Thirty of these fingers, 12 degrees apart, carry current from a copper arm to a plug-in stud. Datum: the arm's free end, x towards the stud, radii from the axis.
- Arm: 49 mm diameter, with a 47.4 mm groove from x -12 to -5. The finger must hook in there.
- Stud: 49 mm diameter; its end stops anywhere from x 7 to 17. It may arrive off centre.
- Two 1.5 mm plates space the fingers in slots 4.2 mm wide, at x 0 to 1.5 and 12 to 13.5. Their slot floors lie at radius 30.1 and 30.5 mm, and the finger must ride on them with play.
- Four ring springs, 5 mm thick, press inward at radius 37.5 mm, at x -8, -1, 19 and 26.
- Room: x from -16 to 35, out to radius 43 mm.

Together they carry 1,250 A, and 31.5 kA for 4 s. 270,000 a year.

At 270,000 a year the finger has to be one flat blanked shape, so every function lies in its outline. I use 4 mm copper, tumbled and silver plated; thirty of them still leave about 0.9 mm between neighbours at the toe.

The heel sits at radius 23.7 mm in the arm's groove and ends 0.2 mm short of the groove's wall, so the finger cannot be pulled off. The toe's crest, at x 23, rests near radius 23.5 mm, and the stud lifts it about 1 mm against the springs. The tip flares to 28.5 mm and catches a stud that is off centre. In between, the inner edge stands back at 28 mm, so the finger can rock.

Two notches, 2.4 mm wide with floors at 30.5 mm, ride on the plates. Four round hollows in the back hold the springs.

The narrowest neck, between a notch and a hollow, is 4.5 x 4 = 18 mm2. It carries 42 A, or 2.3 A/mm2, and 58 A/mm2 during the short circuit.

CAD program (build123d, mm):

```python
"""Tulip finger. X runs along the arm, from 14 mm behind its free end, Y out from its axis. The heel bears on the arm, the toe on the fixed contact, which lifts it level."""

import math
from build123d import *

CUT = Mode.SUBTRACT
ARM_D = 49
ARM_LENGTH = 176
COMB_T = 1.5
COMB_ROOT = 30.5
COMB_NOTCH = 2.4
RING_AT = 26
FINGER_ARCH = 28
FINGER_FOLLOW = 1
FINGER_T = 4
FINGER_FROM = 162
FINGER_LENGTH = 46
FINGER_BACK = 37
GARTERS, GARTER_CORD = (6, 13, 33, 40), 5
HEEL_GROOVE, HEEL_DEPTH = (FINGER_FROM + 2, FINGER_FROM + 9), 0.8  # the sprung fingers snap into this groove of the arm


def outline(*corners):
    """A face through corners (x, y) or (x, y, radius)."""
    points, ends, edges = [Vector(*c[:2]) for c in corners], [], []
    for k, corner in enumerate(corners):
        here = points[k]
        if len(corner) < 3 or not corner[2]:
            ends.append((here, None, here))
            continue
        back, on = (points[k - 1] - here).normalized(), (points[(k + 1) % len(points)] - here).normalized()
        half = math.radians(back.get_angle(on)) / 2
        run = corner[2] / math.tan(half)
        ends.append((here + back * run, here + (back + on).normalized() * corner[2] * (1 / math.sin(half) - 1), here + on * run))
    for k, (first, middle, last) in enumerate(ends):
        if (first - ends[k - 1][2]).length > 1e-6:
            edges.append(Edge.make_line(ends[k - 1][2], first))
        if middle is not None:
            edges.append(Edge.make_three_point_arc(first, middle, last))
    face = Face(Wire(edges))
    return face if face.normal_at().Z > 0 else -face


def holes(d, *points):
    """Round holes in the sketch in hand."""
    with Locations(*(points or [(0, 0)])):
        Circle(d / 2, mode=CUT)


seat, barb, toe = ARM_D / 2, HEEL_GROOVE[1] - FINGER_FROM - 0.2, ARM_D / 2 - FINGER_FOLLOW
notches = [corner for x in (ARM_LENGTH - FINGER_FROM + COMB_T + 0.3, RING_AT + COMB_T + 0.3)
           for corner in ((x - COMB_NOTCH, FINGER_ARCH), (x - COMB_NOTCH, COMB_ROOT), (x, COMB_ROOT), (x, FINGER_ARCH))]
with BuildPart() as finger:
    with BuildSketch():
        add(outline((0, seat + 3), (3, seat - HEEL_DEPTH, 3), (barb, seat - HEEL_DEPTH), (barb, FINGER_ARCH), *notches,
                    (29.5, toe + 0.25, 2), (38, toe, 3), (FINGER_LENGTH, seat + 4, 1), (FINGER_LENGTH, FINGER_BACK, 2), (0, FINGER_BACK, 2)))
        holes(GARTER_CORD + 0.2, *[(x, FINGER_BACK + 0.6) for x in GARTERS])
    extrude(amount=FINGER_T / 2, both=True)

result = finger.part
```
